Behind the robot's computer sits a sheet-steel hood, screwed to a flat steel cover. Keep mop and wash water out of the joint.

Seen from behind, with heights from the floor: the hood is 300 mm wide and reaches from 635 to 790 mm. Along both sides and the top it has a flat lip that reaches 21.25 mm outward. At the sides the lip begins at a height of 638. Along the bottom there is no lip, and the hood drains there through vents. M4 screws go through the lip at y ±163 at heights of 660 and 765, and at y ±120 at 803. Screwed down, the lip lies 2 mm off the cover.

The hood comes off for repairs and must seal again afterwards. 100 a year.

Water runs down, so the joint needs sealing at the top and sides only. The gasket is a U turned upside down and open at the foot, where a closed ring would dam up what the hood should drain.

I take closed-cell EPDM foam, which does not soak up water and springs back when the hood has been off. At 3 mm it is squeezed by a third in the 2 mm gap. It is cut on the laser from flat sheet, which needs no die. Chloroprene or PVC foam must not take its place there: under the laser they give off hydrogen chloride.

The legs are 22.5 mm wide. Inside they reach to the hood's inner face at y ±148.5, so the bent root of the lip is covered too. Outside they end 0.25 mm inside the lip's edge, so no foam stands out past it. The lip is flat from y ±151.5 outward and squeezes 19.5 mm of the width fully; over the inner 3 mm its bend curves away from the foam. The six holes are 8 mm wide, for a spacer round each screw, and the squeezed foam closes round the spacers. Beside each hole 11.5 mm of fully squeezed width is left, 4 mm of it on the outside.

The spacers hold the 2 mm gap. On the foam alone the screws could crush it far beyond a third, after which it no longer springs back fully. So each screw gets a bought stainless steel spacer 2 mm long, 8 mm outside and 4.3 mm in the bore, and is tightened until the lip sits hard on it. With the hood off the spacers can drop out: all six must be back in their holes before it goes on again.

The part in build123d (millimetres):

```python
"""Hood gasket, seen from behind: x is the text's y, y the height from the floor, z the foam's thickness."""

import math
from build123d import *

FOAM_T = 3
HOOD_HALF = 150
HOOD_Z = (635, 790)
HOOD_T = 1.5
HOOD_LIP = 22
SPACER_D = 8  # a spacer 2 long round each screw holds the gap
HOOD_SCREWS = [(s * y, z) for s in (-1, 1) for y, z in ((163, 660), (163, 765), (120, 803))]


def outline(points, grow=0):
    """A face through corners (x, y) or (x, y, radius), grown outward by grow."""
    spots = [Vector(*p[:2]) for p in points]
    sense = math.copysign(1, sum(a.cross(b).Z for a, b in zip(spots, spots[1:] + spots[:1])))
    corners = []
    for k, point in enumerate(points):
        into, out = (spots[k] - spots[k - 1]).normalized(), (spots[(k + 1) % len(spots)] - spots[k]).normalized()
        turn = math.atan2(into.cross(out).Z, into.dot(out))
        middle = (into + out).normalized()
        outward = Vector(middle.Y, -middle.X) * sense
        convex = math.copysign(1, turn * sense)
        tip = spots[k] + outward * (grow / math.cos(turn / 2))
        radius = max(point[2] + grow * convex, 0) if len(point) > 2 else 0
        run = radius * math.tan(abs(turn) / 2)
        corners.append((tip - into * run, tip - outward * (convex * radius * (1 / math.cos(turn / 2) - 1)), tip + out * run))
    edges = []
    for (start, crest, end), following in zip(corners, corners[1:] + corners[:1]):
        if (end - start).length > 1e-6:
            edges.append(Edge.make_three_point_arc(start, crest, end))
        if (following[0] - end).length > 1e-6:
            edges.append(Edge.make_line(end, following[0]))
    face = Face(Wire(edges))
    return face if face.normal_at().Z > 0 else -face


def rod(at, along, d, start, end):
    way = Vector(along).normalized()
    return Solid.make_cylinder(d / 2, end - start, Plane(Vector(at) + way * start, z_dir=way))


def cut(*tools):
    add(list(tools), mode=Mode.SUBTRACT)


def on(plane, x, y, z=0):
    return plane.from_local_coords((x, y, z))


def holes(spots, d, start, end, plane=Plane.XY):
    cut(*[rod(on(plane, x, y), plane.z_dir, d, start, end) for x, y in spots])


out, foot, top = HOOD_HALF + HOOD_LIP - 1, HOOD_Z[0] + 2 * HOOD_T, HOOD_Z[1] + HOOD_LIP - 1
half = [(HOOD_HALF - HOOD_T, HOOD_Z[1] - HOOD_T, 3), (HOOD_HALF - HOOD_T, foot), (out, foot), (out, top)]
with BuildPart() as part:
    extrude(outline(half + [(-p[0], *p[1:]) for p in half[::-1]]), FOAM_T)
    holes(HOOD_SCREWS, SPACER_D, 0, FOAM_T)

result = part.part
```
